Connects a drone's landing skid to its frame at the front. All points lie in a plane that leans inward by 14.5°. Datum: the leg's lower end, on the skid's axis; forward and up in that plane, in mm.

1. Skid: a 25 tube that enters from behind and ends 48 ahead of the datum, with an M4 bolt across it at 26, upright in the plane.
2. Frame: a fixed spigot, 25 outside and 65 long. Its axis meets the frame's plate 12 behind and 398 above the datum, and drops forward at 58° to the horizontal. It has two M4 threads 42 down from the plate, one in each side and square to the leaning plane, and a weld round its top.
3. Landing: 511 N upward, 26 ahead of the datum. It comes through a rubber collar centred there, 58 outside, 66 long and with a 27 bore, which is stretched over the leg.
4. Mud, spray and knocks.
5. 2,000 a year.

Skid and spigot both enter the leg, so a plain tube with one bend does the whole job. I use 6061-T6, 28 mm outside with a 1.3 mm wall: the bore is 25.4 mm and slides over both.

The given axes fix the bend at 122°. Its radius is 100 mm, 3.6 diameters, which a thin tube takes over a mandrel without wrinkling much. The outside of the bend stretches by 14%, more than the 10% or so that T6 stands, so the tube is bent as T4 and aged to T6 afterwards. The lower straight is 56 mm, enough to hold the skid's 48.

The bend's foremost point is 130 mm ahead of the landing force. With the lean, the lever is 132 mm: 511 N x 132 mm = 67 N·m, and over 696 mm³ that makes 97 MPa, well under half of the alloy's yield.

The top ends 18 mm short of the plate. The plate's slope takes about 10 mm of that, and the rest leaves room for the weld. Cross holes are 4.5 mm, and the tube is powder coated.

CAD program (CadQuery, mm):

```python
"""Front leg. The origin is the datum; x points forward and y up in the leaning plane."""

from math import cos, radians, sin
import cadquery as cq

ARM_Z = 447
DECK_T = 3
FRAME_H = 50
FLOOR_Z = ARM_Z - FRAME_H / 2
UNDER_Z = FLOOR_Z - DECK_T
CLEAR = {3: 3.4, 4: 4.5, 5: 5.5, 6: 6.6, 8: 9}  # ISO 273 medium
HOOP_LEAN = 14.5
LEG_D = 28
LEG_WALL = 1.3
LEG_R = 100
LEG_RAKE = {-1: 58, 1: 53}
TOE = 56
TOE_BOLT = 26
SPIGOT_BOLT = 42
LEG_SHORT = 18
FOOT_T = 5
COLLAR_D = 58


def leg_run(end):
    """From the bend to the underside of the frame's plate."""
    rise = (UNDER_Z - FOOT_T - COLLAR_D / 2) / cos(radians(HOOP_LEAN))
    return (rise - LEG_R * (1 + cos(radians(LEG_RAKE[end])))) / sin(radians(LEG_RAKE[end]))


def on_bend(angle):
    """The point of the leg's axis that is this many degrees into the bend."""
    return TOE + LEG_R * sin(radians(angle)), LEG_R * (1 - cos(radians(angle)))


def on_leg(end, run):
    """The point of the leg's axis that is this far up from the bend."""
    bend = 180 - LEG_RAKE[end]
    x, y = on_bend(bend)
    return x + run * cos(radians(bend)), y + run * sin(radians(bend))


end = -1
bend = 180 - LEG_RAKE[end]

path = (
    cq.Workplane("XY")
    .moveTo(0, 0)
    .lineTo(TOE, 0)
    .threePointArc(on_bend(bend / 2), on_bend(bend))
    .lineTo(*on_leg(end, leg_run(end) - LEG_SHORT))
)
tube = cq.Workplane("YZ").circle(LEG_D / 2).circle(LEG_D / 2 - LEG_WALL).sweep(path)

toe_hole = cq.Workplane("XZ").center(TOE_BOLT, 0).circle(CLEAR[4] / 2).extrude(LEG_D, both=True)
spigot_hole = (
    cq.Workplane("XY")
    .center(*on_leg(end, leg_run(end) - SPIGOT_BOLT))
    .circle(CLEAR[4] / 2)
    .extrude(LEG_D, both=True)
)

result = tube.cut(toe_hole).cut(spigot_hole)
```
